Each side of a laboratory robot's deck needs an upright wall, two a year, that ties the deck to two cross walls and to a spring plate at either end. Measured along the wall from its middle and up from the floor, in mm: the deck's underside is at 240, with M3 screws coming down at -45, 15 and ±128 to ±283 in steps of 31; the 6 thick cross walls butt on the inner face at ±89, tapped M3 at six heights from 89 to 229; the spring plates' top faces are at 219, with M3 screws coming up at ±266 and ±303, and each pushes up with at most 130 N at ±280. Stay above 40 and within ±315, and leave the way open for 5 mm spring pins, pushed in from outside at ±280, 141 and 206 up.

The wall is a flat plate with screws in its edges, so I laser-cut it from 6 mm 6061 and drill and tap it in a jig. Six millimetres leave 1.5 mm of metal on each side of an M3 thread; the threads are 8 mm deep.

Between the cross walls the plate runs the full depth, from 47 to 240 mm, and takes their screws in two rows of 3.4 mm holes. Beyond them the lower edge climbs from 144 to 200 mm. The last 70 mm at each end are only 21 mm high and sit on the spring plate. That leaves 10 mm above the upper spring pin, so the springs come out without removing the wall.

The thin end is still strong enough: 130 N x 40 mm over 6 x 21² / 6 = 441 mm³ is 12 MPa, and beside the nearest screw hole it is about 14 MPa. The outline is the same at both ends, and one pattern serves left and right.

The model, in FreeCAD:

```python
"""Side wall."""

import FreeCAD as App
import Part
from FreeCAD import Vector

X = Vector(1, 0, 0)
Z = Vector(0, 0, 1)
BOTH = (-1, 1)
PITCH = {2: 0.4, 2.5: 0.45, 3: 0.5, 4: 0.7, 5: 0.8, 6: 1}
CLEAR = {2: 2.4, 2.5: 2.9, 3: 3.4, 4: 4.5, 5: 5.5, 6: 6.6}
DECK_X, DECK_Y, DECK_TOP, DECK_T = 300, 310, 245, 5  # half width, half length
UNDER = DECK_TOP - DECK_T
WALL = 6
BELLY = 47
SIDE_X, LONG_X, RIB_X = DECK_X - WALL / 2, 147, 62  # middle planes of the walls
CROSS_Y = 89
SIDE_SLOPE = ((CROSS_Y + WALL / 2, 144), (240, 200))
SPRING_PLATE_Z = 214
SPRING_PLATE_T = 5
WALL_END_Z = SPRING_PLATE_Z + SPRING_PLATE_T
EDGE_SCREW_Y = [128 + 31 * i for i in range(6)]
CENTRE_SCREW_Y = (-45, 15)
SIDE_SCREW_Z = [89 + 28 * i for i in range(6)]
SPRING_PLATE_SCREWS = [(x, y) for x in (SIDE_X, LONG_X, RIB_X) for y in (303, 266)]


def drill(part, points, way, d, depth, pointed=False):
    part = part.cut([Part.makeCylinder(d / 2, depth, Vector(*p), way) for p in points])
    if pointed:
        part = part.cut([Part.makeCone(d / 2, 0, 0.3 * d, Vector(*p) + way * depth, way) for p in points])
    return part


def tap(part, points, way, d, depth):
    """A blind thread, with its tap drill three pitches deeper."""
    part = drill(part, points, way, d - PITCH[d], depth + 3 * PITCH[d], pointed=True)
    return drill(part, points, way, d, depth)


def slab(points, start, thickness):
    """A plate across x, through corners (y, z)."""
    corners = [Vector(start, y, z) for y, z in points]
    return Part.Face(Part.makePolygon(corners + corners[:1])).extrude(X * thickness)


def mirrored(half):
    return half + [(-y, z) for y, z in reversed(half)]


DECK_EDGE_SCREWS = [(s * SIDE_X, y) for s in BOTH for y in [*EDGE_SCREW_Y, *CENTRE_SCREW_Y, *(-y for y in EDGE_SCREW_Y)]]


def spring_plate_taps(x):
    return [y for px, y in SPRING_PLATE_SCREWS if px == x]


def make_side_wall():
    (y0, z0), (y1, z1) = SIDE_SLOPE
    part = slab(mirrored([(y0, BELLY), (y0, z0), (y1, z1), (y1, WALL_END_Z), (DECK_Y, WALL_END_Z), (DECK_Y, UNDER)]), -WALL / 2, WALL)
    part = drill(part, [(-WALL / 2, e * CROSS_Y, z) for e in BOTH for z in SIDE_SCREW_Z], X, CLEAR[3], WALL)
    part = tap(part, [(0, y, UNDER) for x, y in DECK_EDGE_SCREWS if x > 0], -Z, 3, 8)
    part = tap(part, [(0, e * y, WALL_END_Z) for e in BOTH for y in spring_plate_taps(SIDE_X)], Z, 3, 8)
    return part


result = make_side_wall()
Part.show(result)
```
